The outlet of a pool robot needs an outer guard that the owner can twist out by hand to clean the propeller. It is joined for good to an inner throat and locks in a fixed collar. Heights are in mm above the collar's seat.

- Throat: a flange 72.6 across with its top at 4.6; above it a dome of radius 32 centred at 6, with six windows of 37 degrees, one every 60; on top a crown ring 47 across with a bore of 33 across, up to a height of 33.
- Propeller: inside the throat, 56 across, its blades up to 11; it turns at 2800 rpm.
- Collar: bore 73.2; underside of its top plate at 13.6; two opposite entries 6.6 wide, reaching radius 38.9. It locks after 30 degrees counterclockwise, against stops.
- A foam ring under the throat pushes the assembly upward. It is 3 thick when free and 2.1 when the guard is locked.
- The water leaves through the windows and the crown, which must stay open.
- Sun and chlorine. 10,000 a year.

The guard follows the throat's dome: a 2.3 mm shell of 34.7 mm outer radius, 0.4 mm clear of the throat for cement. Its six windows are 26 degrees wide and line up with those of the throat, and its top is open at 47.6 mm for the crown ring.

A hoop 72.6 mm across centres it in the collar. Two lugs, 6 mm wide and reaching radius 38.6 mm, go in at the entries and turn under the top plate, where they overlap by 1.8 mm. Their leading edges are ramped by 0.8 mm, to help them under against the foam's push. The free foam holds them 0.9 mm too high, so the owner presses the guard down lightly to start the turn.

It is injection moulded in ASA for the sun. The windows stop inside the hoop's outer face, so fingers of the core form them from below and the mould needs no slides. Three low ribs run down each broad bar between the windows.

The windows are 12 to 15 mm wide and about 12 mm high, and the blades turn 8 mm behind them, so left open they would let a finger in. Two upright bars about 2 mm wide part each window into three slots, which are 3.7 mm wide at the hoop and 2.6 mm at the top. The slots narrow upward, so the core still draws out from below.

The crown is open for 33 mm, with the blades 22 mm below its top. This part can't close it, because the crown ring stands up through its open top. The throat's designer is asked for a grille in the crown's bore: five bars 2 mm wide and 5 mm deep, which leave gaps of 3.8 mm. Until the throat has it, the outlet does not keep fingers off the propeller.

The bars take about 30% of the windows' area and the grille about a third of the crown's, so the flow must be tried with both in place.

The part in build123d (millimetres):

```python
"""Cage: the outer guard. Z = 0 lies 205 mm below the collar's seat, from which the brief measures."""

import math
from build123d import *

DRAFT = 1.0
SEAT_Z = 205
DOME_Z = 211
DUCT_FLANGE_T = 2.5
GASKET_ROOM = 2.1
DUCT_FLANGE_Z = SEAT_Z + GASKET_ROOM
CAGE_Z = DUCT_FLANGE_Z + DUCT_FLANGE_T
CAGE_R, CAGE_WALL, CAGE_TOP, HOOP_R = 34.7, 2.3, 233.5, 36.3
CROWN_R = 23.5
WINDOWS = 6
WINDOW_ANGLE = 25
SLOT_ANGLE = 7  # leaves bars about 2 mm wide between a window's three slots
WINDOW_TOP = 230
COLLAR_TOP = 221
COLLAR_WALL = 2.4
LUG_R = 38.6
LUG_W = 6
LUG_ANGLE = 90


def run(length, angle=DRAFT):
    """How far a drafted face moves over its length."""
    return abs(length) * math.tan(math.radians(angle))


def peg(d, z0, z1, angle=DRAFT):
    """A round post on Z, d across at z0, narrowing toward z1."""
    plane = Plane((0, 0, z0), (1, 0, 0), (0, 0, z1 - z0))
    if not angle:
        return Solid.make_cylinder(d / 2, abs(z1 - z0), plane)
    return Solid.make_cone(d / 2, d / 2 - run(z1 - z0, angle), abs(z1 - z0), plane)


def ruled(*wires):
    return Solid.make_loft(wires, ruled=True)


def polar(r, angle, z=0):
    return Vector(r * math.cos(math.radians(angle)), r * math.sin(math.radians(angle)), z)


def dome(r):
    return Pos(0, 0, DOME_Z) * Solid.make_sphere(r, angle1=0)


def window(angle, reach, z0, z1):
    """A sector about +X that narrows from z0 toward z1."""
    def outline(z, less):
        r, half = reach - less, angle / 2 - math.degrees(less / CROWN_R)
        tip, a, b = Vector(1 + 4 * less, 0, z), polar(r, -half, z), polar(r, half, z)
        return Wire([Edge.make_line(tip, a), Edge.make_three_point_arc(a, (r, 0, z), b), Edge.make_line(b, tip)])
    return ruled(outline(z0, 0), outline(z1, run(z1 - z0)))


def cage_windows():
    """Two upright bars part each window into three slots, too narrow for a finger."""
    turn = (WINDOW_ANGLE + 1 - SLOT_ANGLE) / 2
    return [Rot(0, 0, 360 * k / WINDOWS + way * turn) * window(SLOT_ANGLE, CAGE_R - 0.3, CAGE_Z, WINDOW_TOP) for k in range(WINDOWS) for way in (-1, 0, 1)]


def bayonet_lug(top):
    """On +X, with a ramp on the edge that leads when it is turned counterclockwise."""
    half, less = LUG_W / 2, run(top - CAGE_Z)
    outline = Wire.make_polygon([(CAGE_R, y, z) for y, z in ((-half, CAGE_Z), (half, CAGE_Z), (half - less, top - 0.8), (half - 2, top), (less - half, top))])
    return Solid.extrude(Face(outline), (LUG_R, 0, 0)) & peg(2 * LUG_R, CAGE_Z, top)


hoop_top = COLLAR_TOP - COLLAR_WALL
with BuildPart() as cage:
    add(dome(CAGE_R))
    with PolarLocations(0, WINDOWS, 180 / WINDOWS):  # three ribs down each broad bar between the windows
        add([Rot(0, 0, turn) * window(6, CAGE_R + 1, DOME_Z + 6, WINDOW_TOP) & dome(CAGE_R + 0.6) for turn in (-10, 0, 10)])
    add(peg(2 * HOOP_R, CAGE_Z, hoop_top))
    with PolarLocations(0, 2, LUG_ANGLE):  # bayonet lugs
        add(bayonet_lug(hoop_top))
    add([dome(CAGE_R - CAGE_WALL), peg(2 * (CAGE_R - CAGE_WALL), DOME_Z, CAGE_Z, -DRAFT), peg(2 * CROWN_R + 0.6, DOME_Z, 260, 0), peg(2 * CAGE_R, CAGE_TOP, 260, 0)], mode=Mode.SUBTRACT)
    add(cage_windows(), mode=Mode.SUBTRACT)

result = cage.part
```
